- Job: the upright shaft that a robot's flank door turns on, and through which a gearmotor swings it.
- Datum: the underside of a folded beam; heights run upward.
- Two polymer bushes in the beam, bore 12.06 mm, at heights 0 to 6 and 117 to 123, each with a 1 mm flange outside.
- Two door arms, 12 mm thick with 12 mm bores, centred at -7 and 130. Each has an M5 set screw.
- The gearmotor's clutch hub, bore 12 mm, has its M5 set screw at 84. It slips at 12 N m.
- All three set screws point the same way.
- The shaft goes in from above, through beam and clutch; the door arms follow.
- Somebody leaning on the open door loads each arm with 500 N sideways.
- Damp air; no greasing. Four a year.

The shaft must drop through two bushes and a hub from above, so it has one diameter all along: 11.98, with 0.08 of play in the bushes. It is 155 long and stands 3 mm out of each door arm. Chamfers of 0.5 lead it in.

It runs dry in polymer in damp air, so it is turned from 303 stainless, which needs no coating that would wear.

Set screws on a round shaft slip and raise burrs that jam in a bush. Three flats, 1.2 deep and 10 long, take them, all on one side. They end clear of the bushes.

At a flat, taken as a 10.8 mm round, the clutch's 12 N m gives 49 N/mm² in torsion. A leaning person's 500 N acts 10 mm outside a bush's middle and bends the shaft with 5 N m, or 30 N/mm². Both are low for 303.

The part in CadQuery (millimetres):

```python
"""Hinge shaft, upright from its lower end, which lies 16 below the beam's underside. BEAM_Z and DOOR_GEAR_Z are heights above the ground."""

import cadquery as cq

HINGE_D = 12
BEAM_Z = (851, 974)
GOOSE_T = 12
DOOR_GEAR_Z = 905
LEAD_IN = 0.5


def goose_heights():
    return BEAM_Z[0] - 1 - GOOSE_T / 2, BEAM_Z[1] + 1 + GOOSE_T / 2


HINGE_SHAFT_Z = BEAM_Z[0] - GOOSE_T - 4
HINGE_SHAFT_LENGTH = BEAM_Z[1] - BEAM_Z[0] + 2 * GOOSE_T + 8
d = HINGE_D
length = HINGE_SHAFT_LENGTH
flats = [(z - HINGE_SHAFT_Z - 5, z - HINGE_SHAFT_Z + 5) for z in (*goose_heights(), DOOR_GEAR_Z + 30)]

shaft = cq.Workplane("XY").circle(d / 2 - 0.01).extrude(length).faces("|Z").edges().chamfer(LEAD_IN)

for z0, z1 in flats:
    shaft = shaft.cut(
        cq.Workplane("XY", origin=(0.4 * d, 0, z0)).box(d, 2 * d, z1 - z0, centered=(False, True, False))
    )

result = shaft
```
